Design the moving half of a drone arm's folding joint, 1,800 a year. Datum: centre of the joint face on the arm's axis; x outward, z up, in mm.

- Arm tube: 30 outside, starts at x 3, cross hole 3.4 at x 27, level. Its leads pass the joint in a 20 mm bush.
- Fixed half: flat face 35 across at x 0, with a 29.4 bore. Below the axis it is a fork 22.3 wide, back wall at x -17.
- Pivot: 6 mm screw at x -10, z -17, in two flanged bushes, 8 outside, flanges 12 x 1.
- Latch: a 7 mm pin, 12 long, at x 5, z 27.5; a 4 mm rod leaves its middle outward, and swings up and over to point inward when the arm hangs. It presses the joint shut with up to 740 N. The shut latch rests 5 above the pin's centre.

The rotor lifts with 97 N at x 382. Unlatched, the arm hangs at 90° and must stop there. Spray and dust get everywhere.

Lift acts above a low pivot, so it closes the joint: 97 x 392 = 38 N m, or about 1.1 kN where the faces meet at the top. The sleeve needs a flat face there, and a firm grip on the tube.

I mill it from 6061-T6, since knuckle, lug and bore must keep their places to each other. Inside corners suit 6 and 10 mm cutters.

- **Tube:** a 30.1 mm bore, 42 deep, with a wall of mostly 2 to 2.4 mm. A slit ear with an M3 screw pinches it. A window across the top frees the outer 6.5 mm band to close. An M3 cross bolt stops turning and pull-out.
- **Centring:** a half spigot, 29 mm across and 6 long, enters the fixed bore. It is the upper half only, as the fork lies below.
- **Pivot:** the knuckle is 20 wide, so two flanges leave 0.3 mm of play in the fork. A flat 7 mm from the pin meets the fork's back wall and stops the hanging arm.
- **Latch lug:** 12 wide, slotted 4.5 for the rod.

CAD program (FreeCAD, mm):

```python
"""Hinge sleeve."""

import math
import FreeCAD as App
import Part
from FreeCAD import Vector

BARREL_R = 17.5
BLEND, LEAD_IN = 5.2, 0.5  # inside radius for a 10 mm cutter, and the chamfer of a seat
PIVOT = (-10, -17)
LUG_PIN = (5, 27.5)
PASSAGE = 20
KNUCKLE_R = 6.5
KNUCKLE_W = 20
HEEL = 7
KNUCKLE_END = 12
LUG_R = 4
SLEEVE_LUG_R = 5
SLEEVE_LUG_W = 12
LUG_SLOT = 4.5
SLEEVE_L, SLEEVE_FLAT, TUBE_STOP, SPIGOT = 45, 17, 3, (29, 25, 6)
SLEEVE_BOLT, SLEEVE_PINCH, SLEEVE_WINDOW = 27, (39, -22), (27.5, 38.5, 12.3)  # window: from, to, floor
EAR_W, SLIT, SAW_R = 12, 1.5, 20
BUSH_OD = 8
CROSS_PIN_D = 7
TUBE_D = 30
CLAMP_PLAY = 0.1
CLEAR = {3: 3.4, 4: 4.5, 5: 5.5}
X = Vector(1, 0, 0)
Y = Vector(0, 1, 0)


def polar(r, angle, centre=(0, 0)):
    return (centre[0] + r * math.cos(math.radians(angle)), centre[1] + r * math.sin(math.radians(angle)))


def outline(*corners):
    """A face in the XZ plane through corners (x, z), or (x, z, radius) where the corner is rounded."""
    spots, runs = [Vector(c[0], 0, c[1]) for c in corners], []
    for k, corner in enumerate(corners):
        p, r = spots[k], corner[2] if len(corner) > 2 else 0
        if not r:
            runs.append((p, None, p))
            continue
        a = (spots[k - 1] - p).normalize()
        b = (spots[(k + 1) % len(spots)] - p).normalize()
        half = a.getAngle(b) / 2
        middle = p + (a + b).normalize() * (r / math.sin(half) - r)
        runs.append((p + a * (r / math.tan(half)), middle, p + b * (r / math.tan(half))))
    edges = []
    for (start, middle, end), following in zip(runs, runs[1:] + runs[:1]):
        if middle is not None:
            edges.append(Part.Arc(start, middle, end).toShape())
        if (following[0] - end).Length > 1e-6:
            edges.append(Part.LineSegment(end, following[0]).toShape())
    return Part.Face(Part.Wire(edges))


def lobe(centre, r, start, end):
    """Two rounded corners of an outline that make an arc round centre, between the two angles."""
    quarter = (end - start) / 4
    return [(*polar(r / math.cos(math.radians(quarter)), start + k * quarter, centre), r) for k in (1, 3)]


def flank(centre, r, angle, level):
    """Where the tangent at that angle of an arc reaches z = level."""
    x, z = polar(r, angle, centre)
    return (x - (level - z) * math.tan(math.radians(angle)), level)


def block(x0, x1, y0, y1, z0, z1):
    return Part.makeBox(x1 - x0, y1 - y0, z1 - z0, Vector(x0, y0, z0))


def collar(x0, x1, radius, *lugs, blend):
    """A disc from x0 to x1 with rectangular lugs (y0, y1, z0, z1), blended where they leave it."""
    disc = Part.makeCylinder(radius, x1 - x0, Vector(x0, 0, 0), X)
    body = disc.fuse([block(x0, x1, *lug) for lug in lugs]).removeSplitter()
    roots = []
    for e in body.Edges:
        c = e.CenterOfMass
        if abs(math.hypot(c.y, c.z) - radius) < 1e-4 and min(abs(c.y), abs(c.z)) > 1e-4:
            roots.append(e)
    return body.makeFillet(blend, roots)


def along_y(face, y0, y1):
    return face.translated(Y * y0).extrude(Y * (y1 - y0))


def bore(at, way, d, depth):
    return Part.makeCylinder(d / 2, depth, Vector(*at), way)


def pinch(x, z, m, y0, y1, slit_y=0):
    """Clearance through the ear at y1 and a thread through the ear at y0."""
    return [bore((x, y1, z), -Y, CLEAR[m], y1 - slit_y), bore((x, slit_y, z), -Y, m, slit_y - y0)]


SEAT_D = TUBE_D + CLAMP_PLAY
SLEEVE_HOLES = [
    bore((SLEEVE_L, 0, 0), -X, SEAT_D, SLEEVE_L - TUBE_STOP),
    Part.makeCone(SEAT_D / 2 + LEAD_IN, SEAT_D / 2, LEAD_IN, Vector(SLEEVE_L, 0, 0), -X),
    bore((SLEEVE_L, 0, 0), -X, PASSAGE, SLEEVE_L),
    bore((PIVOT[0], KNUCKLE_W / 2, PIVOT[1]), -Y, BUSH_OD, KNUCKLE_W),
    bore((LUG_PIN[0], SLEEVE_LUG_W / 2, LUG_PIN[1]), -Y, CROSS_PIN_D, SLEEVE_LUG_W),
    bore((SLEEVE_BOLT, SLEEVE_FLAT, 0), -Y, CLEAR[3], 2 * SLEEVE_FLAT),
    *pinch(*SLEEVE_PINCH, 3, -EAR_W / 2, EAR_W / 2),
]
SLEEVE_SAW = (30, -13 - SAW_R)  # where the slitting saw's centre stops
LUG_SLOT_FLOOR = LUG_PIN[1] - SLEEVE_LUG_R - 1


def sleeve_window():
    """Across the top, so that the band beyond it closes on the tube."""
    x0, x1, floor = SLEEVE_WINDOW
    return outline((x0, 2 * BARREL_R), (x0, floor, BLEND), (x1, floor, BLEND), (x1, 2 * BARREL_R))


lug, heel = (-SLEEVE_LUG_W / 2, SLEEVE_LUG_W / 2, 0, 33), PIVOT[1] - HEEL
sleeve = collar(0, KNUCKLE_END, BARREL_R, lug, (-KNUCKLE_W / 2, KNUCKLE_W / 2, -28, 0), blend=BLEND)
sleeve = sleeve.fuse([
    collar(KNUCKLE_END, SLEEVE_L, BARREL_R, lug, (-EAR_W / 2, EAR_W / 2, -28, 0), blend=BLEND),
    block(PIVOT[0] - KNUCKLE_R - 1, 0, -KNUCKLE_W / 2, KNUCKLE_W / 2, -28, PIVOT[1] + KNUCKLE_R),
]).removeSplitter()

side = outline(
    (-5, BARREL_R),
    (-5, PIVOT[1] + KNUCKLE_R),
    *lobe(PIVOT, KNUCKLE_R, 90, 260),
    flank(PIVOT, KNUCKLE_R, 260, heel),
    (2, heel, 3),
    (KNUCKLE_END - 2, -BARREL_R, 6),
    (*flank(SLEEVE_PINCH, LUG_R, 200, -BARREL_R), BLEND),
    *lobe(SLEEVE_PINCH, LUG_R, 200, 340),
    flank(SLEEVE_PINCH, LUG_R, 340, -BARREL_R + 1),
    (SLEEVE_L, -BARREL_R + 1),
    (SLEEVE_L, BARREL_R),
    (*flank(LUG_PIN, SLEEVE_LUG_R, 40, BARREL_R), 6),
    *lobe(LUG_PIN, SLEEVE_LUG_R, 40, 180),
    flank(LUG_PIN, SLEEVE_LUG_R, 180, BARREL_R),
)
sleeve = sleeve.common(along_y(side, -SLEEVE_FLAT, SLEEVE_FLAT)).removeSplitter()

# half spigot that centres the raised arm
outer, inner, reach = SPIGOT[0] / 2, SPIGOT[1] / 2, -SPIGOT[2]
spigot = outline((0, inner), (0, outer), (reach + LEAD_IN, outer), (reach, outer - LEAD_IN), (reach, inner))
spigot = spigot.rotated(Vector(0, 0, 0), X, -90).revolve(Vector(0, 0, 0), X, 180)
sleeve = sleeve.fuse(spigot).removeSplitter()

saw_cut = outline(
    (SLEEVE_SAW[0] - SAW_R, -40),
    (SLEEVE_SAW[0] - SAW_R, SLEEVE_SAW[1] + SAW_R, SAW_R),
    (60, SLEEVE_SAW[1] + SAW_R),
    (60, -40),
)
sleeve = sleeve.cut(block(0, 20, -LUG_SLOT / 2, LUG_SLOT / 2, LUG_SLOT_FLOOR, 33))
sleeve = sleeve.cut(along_y(sleeve_window(), -BARREL_R, BARREL_R))
sleeve = sleeve.cut(along_y(saw_cut, -SLIT / 2, SLIT / 2))
for hole in SLEEVE_HOLES:
    sleeve = sleeve.cut(hole)

result = sleeve.removeSplitter()
Part.show(result)
```
